- This ring stiffens the top edge of a thin sheet-metal drum and carries what rests on it.
- Datum: drum axis and the drum's top edge.
- Inside: the drum wall, 1,051.6 mm outside diameter, welded to the ring with the tops flush.
- On top: 5 mm lids, and two welded pads that carry a bridge with the drive.
- Outside: three leg caps bear on it 535.8 mm from the axis, 120° apart. Each is held by an M8 screw 12.5 mm below the top, with its nut inside the drum. A 12 mm sleeve may go round each screw from outside.
- Below: the legs reach up to 26 mm under the top edge.
- Load: up to 250 N sideways from an unbalanced rotor, and people leaning on the edge.
- Honey, rinsing water; the whole machine should stay light.
- Needed: 300 a year.

The ring must keep a thin wall round without much mass. A solid 25 x 10 mm bar would weigh about 6.6 kg over its 3.3 m. Rectangular tube of the same outline with a 1.5 mm wall weighs about 2.5 kg, so I use that, in stainless 304 so that it welds to the drum.

The 10 mm width fills the space between the wall and the leg caps. The 25 mm height leaves 1 mm above the legs.

The tube is ring-rolled and butt-welded, and its holes are drilled afterwards so that rolling cannot pull them out of shape. Each screw hole is 9 mm through both walls and is opened to 12.2 mm in the outer wall only. The sleeve slips in there and stands on the inside of the inner wall. The screw then clamps against the sleeve and cannot crush the tube.

The model, in CadQuery:

```python
"""Rim. Z = 0 is at half its height, 12.5 mm below the drum's top edge; z points up the drum's axis."""

import cadquery as cq

CLEAR = {3: 3.4, 4: 4.5, 6: 6.6, 8: 9, 10: 11}  # clearance holes
DRUM_R = 525
WALL_T = 0.8
OUT_R = DRUM_R + WALL_T
RIM_W, RIM_H, TUBE_T, TUBE_CORNER = 10, 25, 1.5, 2
RIM_R = OUT_R + RIM_W
LEG_ANGLES = (-30, 90, 210)
SPACER_HOLE = 12.2


def ring(width, height, corner):
    """A solid ring of rounded rectangular section, centred in the rim."""
    section = cq.Sketch().rect(width, height).vertices().fillet(corner).reset()
    return (
        cq.Workplane("XZ")
        .placeSketch(section.moved(cq.Location(cq.Vector(RIM_R - RIM_W / 2, 0, 0))))
        .revolve(360, (0, 0, 0), (0, 1, 0))
    )


result = ring(RIM_W, RIM_H, TUBE_CORNER).cut(
    ring(RIM_W - 2 * TUBE_T, RIM_H - 2 * TUBE_T, TUBE_CORNER - TUBE_T)
)

# a clearance hole through both walls, opened up for the spacer in the outer one
drill = (
    cq.Workplane("YZ", origin=(RIM_R, 0, 0))
    .circle(CLEAR[8] / 2)
    .extrude(-2 * RIM_W)
    .union(
        cq.Workplane("YZ", origin=(RIM_R, 0, 0))
        .circle(SPACER_HOLE / 2)
        .extrude(-RIM_W / 2)
    )
)
for a in LEG_ANGLES:
    result = result.cut(drill.rotate((0, 0, 0), (0, 0, 1), a))
```
